The batteries, drive motors and controls of a tracked mower lie under one lift-off hood. This part is its top and sides.

- Datum: y behind the hull's front, z above the ground, x to each side of the middle.
- Side panels end at (x, y, z) = (246, 542, 741), (323, 575, 698), (327, 608, 538). Leave 2 mm.
- A rear panel closes the back and comes off with the hood. They meet at y = 944 between x = ±246, and at x = 344, y = 760.
- Two hull walls, x = 232 to 236, support the top from y = 572, z = 737, falling 3.5° rearward.
- Motor encoders, 76 mm across at x = 162, y = 803, reach z = 715.
- The track, outside x = 258, runs on a 150 mm radius about y = 740, z = 392.
- Two hooks under it, at x = 224, hold the front.
- Load: a 100 N hand push. Rain, washing.
- 300 a year.

Rain has to run off and the encoders have to fit beneath. The lid lies on the hull walls and falls 3.5° to the rear. Above the encoders' rear edge its underside is still 6 mm clear.

Five flat faces make the shape: the lid, an eave on each side and a side face below each eave. Four straight bends join them, so one blank of 2 mm DC01 can be laser-cut and folded without a press tool. The eaves and sides widen to x = 344 at y = 760, over the tracks. The lower edges rise from z = 538 to 597, above the treads.

A 100 N push over an encoder acts 70 mm from a wall. Taken as a strip 400 mm wide, the lid gives about 1 mm. The rear panel and the hooks are welded on, and the whole hood is then powder coated.

CAD program (CadQuery, mm):

```python
"""Rear hood."""

import math
import cadquery as cq

SKIN = 2  # covers and guards
PLATE = 6
REAR_Y = 936  # inner face of the rear wall
NOSE_X = 256
NOSE_Z = 464
SHOULDER = 27  # slope of the shoulders
FLARE = 6.6  # the sides spread toward the rear
SILL_Y, SILL_Z, SILL_SLOPE = 55, 322, 21.3  # lower edge, along the track
LID_HALF, LID_Y, LID_FALL = 246, 542, 3.5
SEAM_TOP, SEAM_LOW_Y, SEAM_GAP = (575, 698), 608, 2
HIP_Y = 760  # where the sides turn in
SWITCH_Y = REAR_Y + PLATE
TAIL_Y, TAIL_LOW = SWITCH_Y + SKIN, 470
TAIL_SKIRT = (808, 552)


def tan(degrees):
    return math.tan(math.radians(degrees))


def between(a, b, share):
    return tuple(p + (q - p) * share for p, q in zip(a, b))


def key(p):
    return tuple(round(v, 2) + 0 for v in p.toTuple())


def rims(ring):
    return [(key(a), key(b)) for a, b in zip(ring, ring[1:] + ring[:1])]


def normal(ring):
    return sum((a.cross(b) for a, b in zip(ring, ring[1:] + ring[:1])), cq.Vector()).normalized()


def folded(t, faces, beside=()):
    """Sheet metal from the corners of its faces, with bends of inside radius t. The metal lies behind the first face, whose corners run counterclockwise seen from outside.
    Each further face is bent back from the first one that shares an edge with it; other shared edges, and those shared with the faces beside,
    become corner seams."""
    rings = [[cq.Vector(*p) for p in face] for face in (*faces, *beside)]
    setback, bends = {}, {}
    for k, ring in enumerate(rings[1:], 1):
        if any(edge in rims(earlier) for earlier in rings[:k] for edge in rims(ring)):
            ring.reverse()
        shared = [(j, (b, a)) for j in range(min(k, len(faces))) for a, b in rims(ring) if (b, a) in rims(rings[j])]
        for count, (j, (a, b)) in enumerate(shared):
            start, end = (next(p for p in ring if key(p) == corner) for corner in (a, b))
            along = (end - start).normalized()
            angle = math.atan2(normal(rings[j]).cross(normal(ring)).dot(along), normal(rings[j]).dot(normal(ring)))
            if count == 0 and k < len(faces):
                setback[a, b] = setback[b, a] = 2 * t * math.tan(angle / 2)
                bends[a, b] = bends[b, a] = dict(start=start, along=along, angle=angle, parent=j, span=[0, (end - start).Length])
            else:
                setback[a, b] = setback[b, a] = t * math.tan(angle / 2) + 0.05

    rings, corners = rings[:len(faces)], []
    for ring in rings:
        n, edges, found = normal(ring), rims(ring), []
        for i, p in enumerate(ring):
            pair = edges[i - 1], edges[i]
            ins = n.cross(p - ring[i - 1]).normalized(), n.cross(ring[(i + 1) % len(ring)] - p).normalized()
            s, c = [setback.get(edge, 0) for edge in pair], ins[0].dot(ins[1])
            if all(s):
                shift = ins[0] * ((s[0] - s[1] * c) / (1 - c * c)) + ins[1] * ((s[1] - s[0] * c) / (1 - c * c))
            else:
                shift = ins[0] * s[0] + ins[1] * s[1]
            for edge in (edge for edge in pair if edge in bends and all(s)):  # a corner relief shortens the bend
                bend = bends[edge]
                at = (p + shift - bend["start"]).dot(bend["along"])
                if key(p) == key(bend["start"]):
                    bend["span"][0] = max(bend["span"][0], at + 1.5, 1.5)
                else:
                    bend["span"][1] = min(bend["span"][1], at - 1.5, (p - bend["start"]).Length - 1.5)
            found.append((p, p + shift, pair, ins))
        corners.append(found)

    solids = []
    for j, (ring, found) in enumerate(zip(rings, corners)):
        n, points = normal(ring), []
        for p, moved, pair, ins in found:
            ends = []
            for edge, inward in zip(pair, ins):
                if edge in bends:
                    bend = bends[edge]
                    at = bend["span"][0 if key(p) == key(bend["start"]) else 1]
                    ends.append(bend["start"] + bend["along"] * at + inward * setback[edge])
                else:
                    ends.append(None)
            keep = None in ends and all(e is None or (e - moved).Length > 1 for e in ends)
            points += [q for q in (ends[0], moved if keep else None, ends[1]) if q is not None]

            bend = bends.get(pair[1])
            if bend and bend["parent"] == j:
                a, b = (bend["start"] + bend["along"] * s + ins[1] * setback[pair[1]] for s in bend["span"])
                hinge = a - n * (2 * t)
                section = cq.Wire.makePolygon([a, b, b - n * t, a - n * t], close=True)
                solids.append(cq.Solid.revolve(section, [], math.degrees(bend["angle"]), hinge, hinge + bend["along"]))
        solids.append(cq.Solid.extrudeLinear(cq.Wire.makePolygon(points, close=True), [], n * -t))
    return cq.Workplane(obj=solids[0].fuse(*solids[1:], tol=1e-4).clean())


def handed(faces, side):
    return [[(side * p[0], *p[1:]) for p in face] for face in faces]


def shoulder_z(y):
    return NOSE_Z + (y + SKIN) * tan(SHOULDER)


def lid_z(y):
    return shoulder_z(LID_Y) - (y - LID_Y) * tan(LID_FALL)


def flank(y, z=None):
    """A point on the left flank; on its lower edge if no height is given."""
    return NOSE_X + (y + SKIN) * tan(FLARE), y, SILL_Z + (y - SILL_Y) * tan(SILL_SLOPE) if z is None else z


def hood_faces():
    """The rear hood's lid, eaves and flanks; then the rear panel's back and corners."""
    front, back = (LID_HALF, LID_Y + SEAM_GAP, lid_z(LID_Y + SEAM_GAP)), (LID_HALF, TAIL_Y, lid_z(TAIL_Y))
    seam = flank(SEAM_TOP[0] + SEAM_GAP, SEAM_TOP[1])
    fall = (lid_z(seam[1]) - seam[2]) / (seam[0] - LID_HALF)
    hip, hip_low = flank(HIP_Y, lid_z(HIP_Y) - fall * (flank(HIP_Y)[0] - LID_HALF)), flank(HIP_Y)
    skirt = (*between(hip[:2], back[:2], (TAIL_SKIRT[0] - HIP_Y) / (TAIL_Y - HIP_Y)), TAIL_SKIRT[1])
    foot, mirrored = (LID_HALF, TAIL_Y, TAIL_LOW), lambda p: (-p[0], *p[1:])
    eave, side_face, corner = [front, back, hip, seam], [seam, hip, hip_low, flank(SEAM_LOW_Y + SEAM_GAP)], [back, foot, skirt, hip_low, hip]
    return ([[front, back, mirrored(back), mirrored(front)], eave, *handed([eave], -1), side_face, *handed([side_face], -1)],
            [[back, foot, mirrored(foot), mirrored(back)], corner, *handed([corner], -1)])


hood, tail = hood_faces()
result = folded(SKIN, hood, beside=tail)
```
